The top of a cart's mast is an open steel tube, and it needs a lid that keeps liquid and fingers out. We build 30 carts a year.

The tube is 100 × 60 mm outside with a 4 mm wall and 8 mm outer corner radii. Take its end face and its axis as datum. Each of the two narrow sides, which lie 50 mm from the axis, has a 3.4 mm hole 9 mm below the end face and 4 mm behind the axis. A plate on the tube's front ends 3 mm above the end face, and the lid should finish level with it. Inside, the tube is free for 40 mm down.

People lean a hand on the lid and wipe it with disinfectant. It must not lift off by hand.

Thirty lids a year do not pay for a mould, so this one is printed in PA12 powder, then filled, sanded and painted.

The lid is 3 mm thick, which brings it level with the front plate, and follows the tube's outline with its 8 mm corners. A plug reaches 17 mm down. Its ends stand 1.2 mm off the tube's narrow sides. It stays 8 mm clear of the front and rear walls.

That gap holds for a tube of nominal size only. Welded tube may be 0.8 mm under on its 100 mm side and 0.4 mm over on each wall, which leaves 90.4 mm inside. A plug with a close gap of 0.2 mm would be 91.6 mm long and jam there. This one is 89.6 mm long, which leaves 0.4 mm at each end for the print's own error and the paint.

Two 2.9 mm tapping screws hold it through the tube's sides. They need depth in plastic, so the plug's end walls are 10.8 mm thick with 2.3 mm pilot holes, and a 13 mm screw gets almost 8 mm of thread. They also locate the lid sideways: centre it on the tube and drive them by turns, only until both heads touch, since one pulled tight alone draws the lid over to its side. The other walls carry nothing and are 3 mm; the middle is hollow, open below.

Dry, the lid would keep fingers out but not liquid. It only lies on the tube's end face, and the screws have 0.25 mm of play all round in their 3.4 mm holes, so they do not press it down, and disinfectant would creep under its edge. So the lid is bedded in neutral-cure silicone: run a thin bead round the end face before the lid goes on, put a dab under each screw's head, press the lid down and wipe off what comes out. To take the lid off later, remove the screws and cut the bead with a thin blade.

CAD program (build123d, mm):

```python
"""Mast cap, drawn where it sits on the cart: x points to the rear and z up from the floor. The tube's axis is at x = 254, y = 0, and its end face at z = 1355."""

from typing import NamedTuple
from build123d import *

X, Y, Z = Vector(1, 0, 0), Vector(0, 1, 0), Vector(0, 0, 1)
ADD = Mode.ADD
CUT = Mode.SUBTRACT
HERE = Location()
SIDES = (-1, 1)
PITCH = {2: 0.4, 2.5: 0.45, 3: 0.5, 4: 0.7, 5: 0.8, 6: 1, 8: 1.25, 12: 1.75}
HEADS = {  # diameter, height, key
    "ISO4762": {2: (3.8, 2, 1.5), 2.5: (4.5, 2.5, 2), 3: (5.5, 3, 2.5), 4: (7, 4, 3), 5: (8.5, 5, 4), 6: (10, 6, 5), 8: (13, 8, 6)},
    "ISO7380": {2.5: (4.7, 1.4, 1.5), 3: (5.7, 1.65, 2), 4: (7.6, 2.2, 2.5), 5: (9.5, 2.75, 3)},
    "TAPPING": {2.2: (4.2, 1.83, 1.5), 2.9: (5.5, 2.41, 2)},
    "ISO4026": {3: (3, 0, 1.5), 4: (4, 0, 2)},
}
CAP, BUTTON, TAPPING, GRUB = HEADS


class Screws(NamedTuple):
    """A pattern of like screws. way: where their heads face; grip: what they pass before the thread begins."""
    kind: str
    d: float
    length: float
    grip: float
    way: Vector
    points: list

    @property
    def name(self):
        return {CAP: "Cap screw M", BUTTON: "Button screw M", TAPPING: "Tapping screw ", GRUB: "Set screw M"}[self.kind] + f"{self.d:g}x{self.length:g}"

    @property
    def seats(self):
        return [facing(p, self.way) for p in self.points]


def facing(point, way):
    """The place at a point whose z looks that way."""
    return Location(Plane(Vector(point), z_dir=way))


def both(size, middle=0):
    return middle - size, middle + size


CHASSIS_Z = (140, 150)
FLOOR = CHASSIS_Z[1]
MAST_X, MAST_Y, MAST_WALL, MAST_TOP = (224, 284), 50, 4, 1358
MAST_MID = sum(MAST_X) / 2
MAST_Z = (FLOOR + 10, MAST_TOP - 3)
MAST_CAP_SCREWS = [Screws(TAPPING, 2.9, 13, MAST_WALL, Y * s, [(MAST_MID + 4, s * MAST_Y, 1346)]) for s in SIDES]


def outline(points):
    """A sketch through corners (x, y), or (x, y, radius) where they are rounded."""
    with BuildSketch() as sketch:
        with BuildLine():
            Polyline(*[p[:2] for p in points], close=True)
        make_face()
        for x, y, r in (p for p in points if len(p) > 2 and p[2]):
            fillet(sketch.vertices().sort_by_distance((x, y, 0))[0], r)
    return sketch.sketch


def slab(sketch, axis, span, mode=ADD):
    """Extrudes a sketch, or a list of corners, along an axis. Its plane is yz for X, xz for Y, xy for Z."""
    sketch = outline(sketch) if isinstance(sketch, list) else sketch
    plane, way = {"X": (Plane.YZ, X), "Y": (Plane.XZ, Y), "Z": (Plane.XY, Z)}[axis]
    extrude(Pos(way * min(span)) * (plane * sketch), amount=max(span) - min(span), dir=way, mode=mode)


def block(xs, ys, zs, mode=ADD, r=0, axis="Z"):
    """A box between limits, with the edges along one axis rounded."""
    us, vs, span = {"X": (ys, zs, xs), "Y": (xs, zs, ys), "Z": (xs, ys, zs)}[axis]
    slab([(us[i], vs[k], r) for i, k in ((0, 0), (1, 0), (1, 1), (0, 1))], axis, span, mode)


def turned(profile, places=(HERE,), mode=ADD):
    """Revolves a profile of (radius, z) about the z of each place."""
    with BuildPart(mode=Mode.PRIVATE) as body:
        revolve(Plane.XZ * outline(profile), Axis.Z)
    add([place * body.part for place in places], mode=mode)


def drilled(d, depth, places, above=0):
    """Plain holes, down from each place."""
    turned([(0, above), (d / 2, above), (d / 2, -depth), (0, -depth)], places, CUT)


def threaded(d, depth, places, start=0):
    """Blind tapped holes, with the tap drill's overrun and point."""
    core, end = (d - PITCH[d]) / 2, start + depth + 2.5 * PITCH[d]
    turned([(0, -start), (d / 2, -start), (d / 2, -start - depth), (core, -start - depth), (core, -end), (0, -end - 0.6 * core)], places, CUT)


def takes(screws, through=0):
    """The threads for a pattern of screws: blind, or through a wall of that thickness. Tapping screws get a pilot hole."""
    if screws.kind == TAPPING:
        drilled(round(0.8 * screws.d, 1), screws.length + 1, screws.seats, -screws.grip)
    elif through:
        drilled(screws.d, screws.grip + through, screws.seats, -screws.grip)
    else:
        threaded(screws.d, screws.length - screws.grip + 2 * PITCH[screws.d], screws.seats, screws.grip)


gap = MAST_WALL + 1.2  # the plug also enters the tightest welded tube, 90.4 inside
with BuildPart() as cap:
    block(MAST_X, both(MAST_Y), (MAST_Z[1], MAST_TOP), r=2 * MAST_WALL)  # bedded in silicone on the tube's end face
    block((MAST_X[0] + 12, MAST_X[1] - 12), both(MAST_Y - gap), (1338, MAST_Z[1]), r=2)
    block((MAST_X[0] + 15, MAST_X[1] - 15), both(MAST_Y - 16), (1338, MAST_Z[1]), CUT, r=2)
    for screws in MAST_CAP_SCREWS:
        takes(screws)

result = cap.part
```
